- Parts a delivery robot's cargo level into two bays. Staff pull it out forward, without tools, to load a wide parcel.
- Datum: rear end of the lower guide's web.
- Guides: channels above and below, 4 mm wide inside, 326 long, webs 259.8 apart. The upper web has a 4.2 mm hole 311 from the datum.
- Back wall: 1 mm behind the datum.
- Front: a glued-on rubber seal holds the edge in a slot 3 wide and 8 deep. Its lip stands 4.15 beyond the edge and should be bent back about 0.3 by the shut doors, whose inner faces stand at 339.9.
- Must stay in place while the doors are open for loading, yet give way to a pull of about 20 N.
- Wiped clean; 300 a year.

The seal's slot settles the sheet at 3 mm, which also runs in the guides with 0.5 mm on each side. Flat ABS, routed with a 3 mm cutter, needs no further work, and the catch can be cut in the same pass. A laser would melt and char the edges, and ABS gives off hydrogen cyanide as it burns.

The panel is 336 mm long, which bends the seal's lip by 0.25 mm. It is 259.4 mm high, with 0.4 mm of play under the upper guide. Corners are rounded to 3 mm.

The catch is a tongue in the top edge, 5 mm deep, freed by a 3 mm slot. Its tooth stands 24 mm from the root and 1.2 mm high, so it enters the guide's hole by 0.8. Bending the tongue that far takes 3 x 2300 x 31 / 24³ x 0.8 = 12 N. With 45 degree flanks and friction, that makes a pull of about 20 N. The strain is 3 x 5 x 0.8 / (2 x 24²) = 1 %, which ABS stands repeatedly.

The model, in CadQuery:

```python
"""Divider. The tooth on the springy tongue in its top edge clicks into the upper guide."""

import cadquery as cq

WALL = 3
SPLIT_Z = 575
FLOOR_Z = 305
SHELF_T = 4
FLOOR_TOP = FLOOR_Z + SHELF_T
MIDDLE_Z = SPLIT_Z - SHELF_T / 2
LEVEL_H = MIDDLE_Z - FLOOR_TOP
GUIDE_WALL = 2
GUIDE_FROM = -146
DIVIDER_TO = 190
DETENT_Y = 165
DETENT_H = 1.2
DETENT_LAND = 0.8
TONGUE_L = 24
TONGUE_H = 5
DIVIDER_H = LEVEL_H - 2 * GUIDE_WALL - 0.6

at, tip = DETENT_Y - GUIDE_FROM, DETENT_LAND / 2
slot_y = DIVIDER_H - TONGUE_H - WALL / 2

slot = (
    cq.Workplane("XY")
    .moveTo(at + WALL - TONGUE_L / 2, slot_y)
    .slot2D(TONGUE_L + 2 * WALL, WALL)
    .extrude(WALL / 2, both=True)
)
gap = (
    cq.Workplane("XY")
    .moveTo(at + 1.5 * WALL, slot_y + TONGUE_H)
    .rect(WALL, 2 * TONGUE_H)
    .extrude(WALL / 2, both=True)
)
tooth = (
    cq.Workplane("XY")
    .polyline([
        (at - tip - DETENT_H, DIVIDER_H),
        (at + tip + DETENT_H, DIVIDER_H),
        (at + tip, DIVIDER_H + DETENT_H),
        (at - tip, DIVIDER_H + DETENT_H),
    ])
    .close()
    .extrude(WALL / 2, both=True)
)

result = (
    cq.Workplane("XY")
    .box(DIVIDER_TO - GUIDE_FROM, DIVIDER_H, WALL, centered=(False, False, True))
    .edges("|Z")
    .fillet(3)
    .cut(slot)
    .cut(gap)
    .union(tooth)
)
```
